The launcher's rail comes apart for transport, and its rear length must go back on in line and stay stiff. At the start of a shot the aircraft's tail can strike that length from above. We estimate a short bending moment of 51 N m at the joint, in the vertical plane.

Both rails are the same aluminium profile, with a channel through the middle that is 21 mm high and 7 mm wide at its narrowest. Between their ends sits a 20 mm cap, with a notch 7 wide that leaves the channel's full height open. Two plates screwed to the rear rail's sides reach 30 mm past the cap along the main rail, where a knob holds each; they line the rails up sideways and keep them together. Your part stays in the main rail for good, and the crew slides the rear rail onto it by hand, often with dirty fingers. A safety pin crosses the main rail's channel 175 mm from its end; stay clear of it. Outdoor use, 40 a year.

The moment acts in the vertical plane, so a strip standing on edge in the channel uses the material best. I laser-cut it from 5 mm 6061-T6 plate, 20.7 mm high. That gives 5 × 20.7² / 6 = 357 mm³, and 51 N m stresses it to 143 MPa, about half of what this alloy yields at. The moment is only an estimate, so I want that reserve.

The height leaves 0.15 mm above and below: enough for glue in one rail and a sliding fit in the other, with little droop. Sideways there is 1 mm on each face, because the side plates do the guiding there.

The strip is 140 mm long: 60 in each rail and 20 through the cap. In each rail the moment becomes a pair of forces about 40 mm apart, 1.3 kN each, which the channel's walls can bear, and the safety pin is still 115 mm away. Both ends taper by 2 mm on each edge over the last 6 mm, so the rear rail finds its way on.

The part in OpenSCAD (millimetres):

```openscad
// Rail joiner. Bonded in the rail; the tail rail slides onto it, and so bears the tail that dips at the start of a shot

$fn = 96;

BOND = 0.15;
CELL = 25;
LIP = 2;
RAIL_Y = [-326, 1915];
TAIL_RAIL_Y = [-1290, -346];
REAR_CAP = RAIL_Y[0] - TAIL_RAIL_Y[1];
RAIL_JOINER = [60, CELL - 2 * LIP - 2 * BOND, 5];  // in the middle channel of both rails: reach into each, height, thickness
RAIL_JOINER_TIP = [6, 2];  // its lead-ins

reach = RAIL_JOINER[0];
high = RAIL_JOINER[1];
thick = RAIL_JOINER[2];
run = RAIL_JOINER_TIP[0];
rise = RAIL_JOINER_TIP[1];
half = REAR_CAP / 2 + reach;
end = [[half - run, -high / 2], [half, rise - high / 2], [half, high / 2 - rise], [half - run, high / 2]];

module joiner() {
    linear_extrude(height = thick, center = true)
        polygon(concat(end, [for (p = end) -p]));
}

joiner();
```
